The hood covers the top of a refrigerated microtome cabinet, and users rest their arms on its front. x runs down a deck sloping 15°, y from the middle, z square to the deck's underside.
- Casing: 590 mm wide. Deck: x = 0 to 770, 1.5 thick.
- Keep the chamber's opening clear: x = 415 to 700, y = ±192.
- Window rails beside it: y = ±203 to ±225, z up to 25; the heads of their screws, at x = 110 and 710, y = ±209, rise to z = 29. The window, z up to 48, slides rearward under the hood.
- Rear panel: face at x = -16, 4.8 mm screws at y = 0 and ±232, z = 112. Keep its fuses, mains cord and vents open to the rear: y = -215 to 204, z up to 101.
- 230 V wiring runs along the deck under the hood, at y = 256, and across it behind the window, at x = 99.
- Casing front, x = 770: the same screws at y = ±180, z = -130.
- Two control plates, 198 x 44, near x = 515, y = ±251, on gaskets, with parts up to 50 deep; screws 188 apart.
- Arm rest at x = 745: at worst 400 N.
- Wiped with 70% ethanol.
- 150 a year.

One shell has to cover the casing, frame the window, hold the controls and carry an arm. I cast it in polyurethane in soft tools. A steel mould for a part 809 mm long and 624 wide is hard to pay for at 150 a year. Resistance to ethanol is to be tested.

The skin is mostly 5 mm thick. Under the arm rest two solid 20 mm posts stand on the deck; with the whole lean on one, 400/314 = 1.3 MPa. The skin between them is to be tested. The rear edge of the arm rest, over the window well, is rounded to 9 mm outside. A square corner inside would leave only 1.6 mm of skin there, so a bevel fills it, 8 mm down the wall and 9 mm along the skin, which leaves over 4 mm between the grooves.

The window well is 344 x 426 mm at its foot, larger than the chamber's opening. Its front and side walls end at z = 26.5, 1.5 mm above the rails. The rear wall is open up to z = 52, so that the window passes under it. A hand would pass too, and the 230 V wiring lies only 50 mm beyond the slot's end. So a fixed cover, 3 mm thick, lies inside over the window's path, from the slot back to x = 108, and is closed at its sides and rear. Its sides end 1 mm above the rails, and its rear end stands on the deck. It has small notches over the heads of the rails' screws, and two at y = ±182 for the 24 V leads of the window's heater, only 4 mm high to keep fingers out. The cover is cast apart, as the hood's core couldn't be drawn past it, and glued to the back of the well's rear wall along a strip 14 mm high.

Each control recess is 13 mm deep, with a 176 x 34 mm hole in its floor. This leaves a ledge 12 mm wide at the ends and 6 mm along the sides for the gasket. Between each recess and the well, two separate walls would leave a slit about 13 mm deep and less than 3 mm wide, which narrows to nothing. The fin that shapes it would tear in a soft tool, so the slit is filled, which gives one wall about 11 mm thick.

The front screws sit in 12 mm wide, 13 mm deep holes, so their heads lie below the surface.

The model, in CadQuery, with the cover glued in:

```python
"""Hood."""

import math
import cadquery as cq

SIDES = (-1, 1)
PANEL_HOLE = 5.8


def sin(a):
    return math.sin(math.radians(a))


def cos(a):
    return math.cos(math.radians(a))


def polar(r, a):
    return r * cos(a), r * sin(a)


def point(frame, x, y, z):
    """(x, y, z) moved by frame; DECK.inverse turns a point of the cabinet into the deck's frame."""
    return (frame * cq.Location((x, y, z))).toTuple()[0]


DEPTH, HALF = 460, 295
SHEET = 1.52
SEAM = 520
BELLY_ANGLE, SLOPE = 25, 15
DECK = cq.Location((0, 0, 1000), (0, 1, 0), SLOPE)  # x runs down the slope, z = 0 is the deck's underside
DECK_L = 770
WALL, HOOD_HALF, HOOD_REAR, HOOD_FRONT, HOOD_BACK_X = 5, 312, -21, 788, -9
WELL_HALF, WELL_REAR, WELL_FRONT, WELL_FLOOR = 213, 366, 710, 26.5
CONSOLE = cq.Location((22, 0, 1157), (0, 1, 0), 8.5)  # the cheeks' top
CONSOLE_L, CONSOLE_HALF, SHELF_HALF, SHELF_DEEP = 310, 203, 146, 26
HOOD_SCREWS = [(y, 112) for y in (-232, 0, 232)]
NOSE_SCREWS = [(s * 180, -130) for s in SIDES]
RECESS_X, RECESS_Y, RECESS, RECESS_DEEP, PLATE_SCREWS = 515, 251, (200, 46), 13, (-94, 94)
PANEL_FACE = HOOD_REAR + WALL
WINDOW_L = 296
WINDOW_TRAVEL = 300
WINDOW_X = 112
RAIL_TOP = 25
RAIL_SCREWS = [(x, s * 209) for x in (WINDOW_X - 2.4, WINDOW_X + WINDOW_L + WINDOW_TRAVEL + 2.4) for s in SIDES]


def outline(points, offset=0, plane="XY"):
    """A closed wire through (x, y) corners; a third number rounds that corner."""
    corners = [cq.Vector(*p[:2]) for p in points]
    radii = [sum(p[2:]) for p in points]
    path = cq.Workplane(plane).workplane(offset=offset)
    neighbours = zip(corners[-1:] + corners[:-1], corners, corners[1:] + corners[:1], radii)
    for i, (before, p, after, r) in enumerate(neighbours):
        a, b = (before - p).normalized(), (after - p).normalized()
        half = a.getAngle(b) / 2
        reach = r / math.tan(half)
        start = p + a * reach
        path = path.lineTo(start.x, start.y) if i else path.moveTo(start.x, start.y)
        if r:
            path = path.threePointArc(p + (a + b).normalized() * (r / math.sin(half) - r), p + b * reach)
    return path.close()


def oblong(x0, x1, y0, y1, r=0):
    return [(x0, y0, r), (x1, y0, r), (x1, y1, r), (x0, y1, r)]


def centred(length, width, r=0, at=(0, 0)):
    return oblong(at[0] - length / 2, at[0] + length / 2, at[1] - width / 2, at[1] + width / 2, r)


def along_z(points, z0, z1, plane="XY"):
    """An (x, y) outline extruded from z0 to z1; along_y takes (x, z), along_x takes (y, z)."""
    return outline(points, z0, plane).extrude(z1 - z0)


def along_y(points, y0, y1):
    return along_z(points, -y1, -y0, "XZ")


def along_x(points, x0, x1):
    return along_z(points, x0, x1, "YZ")


def block(x0, x1, y0, y1, z0, z1):
    return cq.Workplane("XY", origin=(x0, y0, z0)).box(x1 - x0, y1 - y0, z1 - z0, centered=False)


def rods(places, d, z0, z1, plane="XY"):
    return cq.Workplane(plane).workplane(offset=z0).pushPoints(places).circle(d / 2).extrude(z1 - z0)


def ledge(x):
    return 149 - (x + 24) ** 2 / 5600


def crease(x):
    return 42 - 0.077 * (x + 20)


CONTROLS = cq.Location((RECESS_X, 0, ledge(RECESS_X) - RECESS_DEEP), (0, 1, 0), 11)  # the floor of both recesses


def hood_section(x, shoulder, w):
    """Upright flanks to the crease, then an arc that leans in to the rounded shoulder."""
    side, low, top, r = HOOD_HALF - w, crease(x), ledge(x) - w, 14 - w
    centre = cq.Vector(shoulder - w - r * 0.6, top - r)
    gap = cq.Vector(side, low) - centre
    big = (gap.Length ** 2 - r * r) / (2 * (gap.x - r))
    pivot = cq.Vector(side - big, low)
    lean = math.degrees((centre - pivot).getAngle(cq.Vector(1, 0)))
    flank = pivot + cq.Vector(*polar(big, lean / 2))
    joint = centre + cq.Vector(*polar(r, lean))
    bend = centre + cq.Vector(*polar(r, (lean + 90) / 2))
    return (
        cq.Workplane("YZ")
        .workplane(offset=x)
        .moveTo(side, -260)
        .lineTo(side, low)
        .threePointArc((flank.x, flank.y), (joint.x, joint.y))
        .threePointArc((bend.x, bend.y), (centre.x, top))
        .lineTo(-centre.x, top)
        .threePointArc((-bend.x, bend.y), (-joint.x, joint.y))
        .threePointArc((-flank.x, flank.y), (-side, low))
        .lineTo(-side, -260)
        .close()
        .val()
    )


def frustum(low, z0, high, z1, plane="XY"):
    return cq.Solid.makeLoft([outline(low, z0, plane).val(), outline(high, z1, plane).val()], True)


def hood_body(w):
    """The hood as a solid, w inside its skin."""
    console, deep = DECK.inverse * CONSOLE, 100
    cheeks = frustum(
        oblong(-80, CONSOLE_L + 62 - w, w - CONSOLE_HALF - 42, CONSOLE_HALF + 42 - w, 16 - w), -deep,
        oblong(-80, CONSOLE_L - w, w - CONSOLE_HALF, CONSOLE_HALF - w, 16 - w), -w,
    )
    cheeks = cq.Workplane(obj=cheeks).edges(">Z").fillet(12 - w)
    skin = cq.Solid.makeLoft([hood_section(x, y, w) for x, y in ((-40, 258), (380, 284), (800, 297))])
    nose = [(HOOD_FRONT - w, ledge(HOOD_FRONT) - w + 0.5, 28 - w), (HOOD_FRONT - 160, ledge(HOOD_FRONT) + 48), (HOOD_FRONT - 160, 260)]
    profile = [(HOOD_REAR + w, -250), (HOOD_FRONT - w, -250), *nose, (HOOD_REAR + w, 260)]
    shelf = [(s * (SHELF_HALF + w + k), z - w, r) for s, k, z, r in ((-1, 42, 34, 0), (-1, 0, -SHELF_DEEP, 6 + w), (1, 0, -SHELF_DEEP, 6 + w), (1, 42, 34, 0))]
    well = [oblong(x - w, WELL_FRONT + w, -y - w, y + w, 12 + w) for x, y in ((WELL_REAR, WELL_HALF), (322, WELL_HALF + 8))]
    body = (
        cq.Workplane(obj=skin)
        .union(cheeks.val().moved(console))
        .intersect(along_y(profile, -400, 400))
        .cut(along_x(shelf, -100, 500).val().moved(console))
        .cut(frustum(well[0], WELL_FLOOR if w else WELL_FLOOR - 1, well[1], 150))
    )
    for s in SIDES:
        floor, mouth = (centred(RECESS[0] + 2 * w + k, RECESS[1] + 2 * w, 12 + w, (0, s * RECESS_Y)) for k in (0, 20))
        body = body.cut(frustum(floor, -w, mouth, 40).moved(CONTROLS))
    return body


def skirt(k):
    """The side opening in the hood's skirt (k = 0) and the crease that runs round it (k = 1)."""
    opening = [(-60, -37), (677, -43, 40), (733, -208), (764, -300), (-60, -300)]
    fold = [(-60, crease(-60)), (700, crease(700), 14), (758, -186), (792, -300), (-60, -300)]
    return fold if k else opening


room = hood_body(WALL).intersect(block(-100, 900, -HALF - 1.5, HALF + 1.5, -300, 300))
room = room.cut(along_y([(WELL_FRONT - 2, 34), (WELL_FRONT + 22, 49), (WELL_FRONT - 2, 60)], -210, 210))  # a bevel under the arm rest's rounded edge
for s in SIDES:  # one thick wall between recess and well, with no slit
    room = room.cut(block(-104, 104, s * 227 - 11, s * 227 + 11, -WALL, 20).val().moved(CONTROLS))
chin = [point(DECK.inverse, DEPTH + k * cos(BELLY_ANGLE), 0, SEAM + k * sin(BELLY_ANGLE))[::2] for k in (0, 400)]
hood = (
    hood_body(0)
    .cut(room)
    .cut(along_y([*chin, (900, -400), (500, -400)], -400, 400))
    .cut(block(-100, HOOD_BACK_X, -400, 400, 800, 1200).val().moved(DECK.inverse))
    .cut(along_y(skirt(0), -400, 400))
)
for s in SIDES:
    hood = hood.cut(frustum(skirt(0), s * (HALF + 5), skirt(1), s * (HOOD_HALF + 0.2), "XZ"))
hood = hood.cut(block(-60, 30, -HALF - 1.5, HALF + 1.5, -100, 44))  # the rear wall ends over the rear panel
hood = hood.cut(along_x(oblong(-230, 230, 0, 104, 6), -60, PANEL_FACE))
controls = cq.Plane(CONTROLS)
for s in SIDES:
    plate_screws = [(x, s * RECESS_Y) for x in PLATE_SCREWS]
    hood = (
        hood.cut(along_x(centred(11, 44, 5.4, (s * 276, 40)), -60, PANEL_FACE))
        .cut(along_z(centred(RECESS[0] - 24, RECESS[1] - 12, 5, (0, s * RECESS_Y)), -WALL - 1, 1, controls))
        .union(rods(plate_screws, 9, -9, -1, controls))
        .cut(rods(plate_screws, 2.3, -9, 0, controls))
        .union(rods([(745, s * 150)], 20, SHEET, ledge(745) - 3.5))  # posts on the deck
    )
hood = hood.cut(along_x(oblong(-206, 206, 0, 52, 12), WELL_REAR - 40, WELL_REAR + 20))  # the window passes under the console
back, low = 108, RAIL_TOP + 1  # the cover over the window's path keeps hands off the wiring
cover = along_y([(back, low), (WELL_REAR - 1.5, low), (WELL_REAR - 17, 70), (WELL_REAR - 24, 70), (WELL_REAR - 19, 56), (back, 56)], -210, 210)
cover = cover.cut(block(back + 3, WELL_REAR, -207, 207, 0, 53))
cover = cover.union(block(back, back + 3, -201, 201, SHEET, 30))  # its rear end stands on the deck, between the rails
for s in SIDES:
    cover = cover.cut(block(back - 3, back + 6, s * 182 - 5, s * 182 + 5, 0, SHEET + 4))  # for the heater's leads
hood = hood.union(cover)
hood = hood.cut(rods(RAIL_SCREWS, 14, RAIL_TOP, RAIL_TOP + 6))  # over the screws' heads
rest = [(WELL_FRONT - 1, WELL_FLOOR + 8), (WELL_FRONT + 1, ledge(WELL_FRONT) - 2.5, 9), (WELL_FRONT + 22, ledge(WELL_FRONT + 22) + 0.5), (WELL_FRONT - 1, 80)]
hood = hood.cut(along_y(rest, 8 - WELL_HALF, WELL_HALF - 8))
groove = [(x, ledge(x) - 1.2) for x in (WELL_FRONT + 10, 745, 768)] + [(768, 80), (WELL_FRONT + 10, 80)]
for k in range(-6, 7):
    hood = hood.cut(along_y(groove, 33 * k - 1, 33 * k + 1))  # the arm rest's grooves
hood = (
    hood.union(rods(NOSE_SCREWS, 22, DECK_L, HOOD_FRONT - 2, "YZ"))
    .cut(rods(NOSE_SCREWS, 12, DECK_L + WALL, HOOD_FRONT, "YZ"))
    .cut(rods(NOSE_SCREWS, PANEL_HOLE, DECK_L, DECK_L + WALL, "YZ"))
    .cut(rods(HOOD_SCREWS, PANEL_HOLE, HOOD_REAR, HOOD_REAR + WALL, "YZ"))
)

result = hood
```
